Rain must stay out where the removable front of a quadcopter's nose meets the body. Along each flank two plastic wall edges, both 1.8 mm thick, face each other. With the screws home, stops hold them 1.35 mm apart. The seam is straight: it rises 114.65 mm and leans outward by 9.9 mm on the way. Level seals cross it at the bottom and the top. The edges may be a few tenths of a millimetre out of line, and the front comes off for service. Temperatures run from -20 to 50 °C. Design the seal for this seam; we need 40,000 a year, two for each aircraft.

Two thin plastic walls cannot press hard on a seal without bowing, so I use soft closed-cell foam with an adhesive face. It stays on one part when the nose is opened. The sheet is 2 mm thick; in the 1.35 mm gap it is squeezed by 0.65 / 2 = 33%, which leaves travel for uneven edges.

The strip is 3.1 mm wide. That covers the 1.8 mm edge and leaves 1.3 mm for walls out of line and for sticking by hand. Its long sides lean with the seam, while its ends are cut level, so they butt flat against the seals above and below. The outline is flat with four straight sides, and a steel-rule die cuts it from sheet in one stroke. The strip comes in two hands, because the left seam leans the other way. A right-flank strip turned over to suit it would have its adhesive on the body's side instead of the nose's. Tilting it without turning it over would leave its ends 3.1 × sin 9.9° = 0.5 mm out of level. So the same die cuts 20,000 for one flank with the sheet's adhesive face up, and 20,000 for the other with it down. The two hands look alike, so each has its own part number and is packed apart. A moulded rubber strip would need its own mould and a groove in the wall.

CAD program (FreeCAD, mm):

```python
"""Nose seam gasket for the right flank, laid flat and unsqueezed.

X points outward from the aircraft's middle, Y up the seam, whose foot is at Y = 288.35, and Z to the rear.
The face at Z = 0 sticks to the removable nose; on the left flank's strip the adhesive is on the face at Z = 2.
"""

import FreeCAD as App
import Part
from FreeCAD import Vector

GASKET_GAP = 1.35
FOAM_THICK = 2
GASKET_WIDTH = 3.1
FRAME_TOP = 287
DECK_RIM = 403
NOSE_FOOT = FRAME_TOP + GASKET_GAP


def nose_half(level):
    """Half the nose's width, which widens toward the deck."""
    rise = (level - FRAME_TOP) / (DECK_RIM - FRAME_TOP)
    return 56.5 + 10 * rise


edge = [Vector(nose_half(z), z, 0) for z in (NOSE_FOOT, DECK_RIM)]
corners = edge + [p - Vector(GASKET_WIDTH, 0, 0) for p in reversed(edge)]

outline = Part.makePolygon(corners + corners[:1])
result = Part.Face(outline).extrude(Vector(0, 0, FOAM_THICK))
Part.show(result)
```
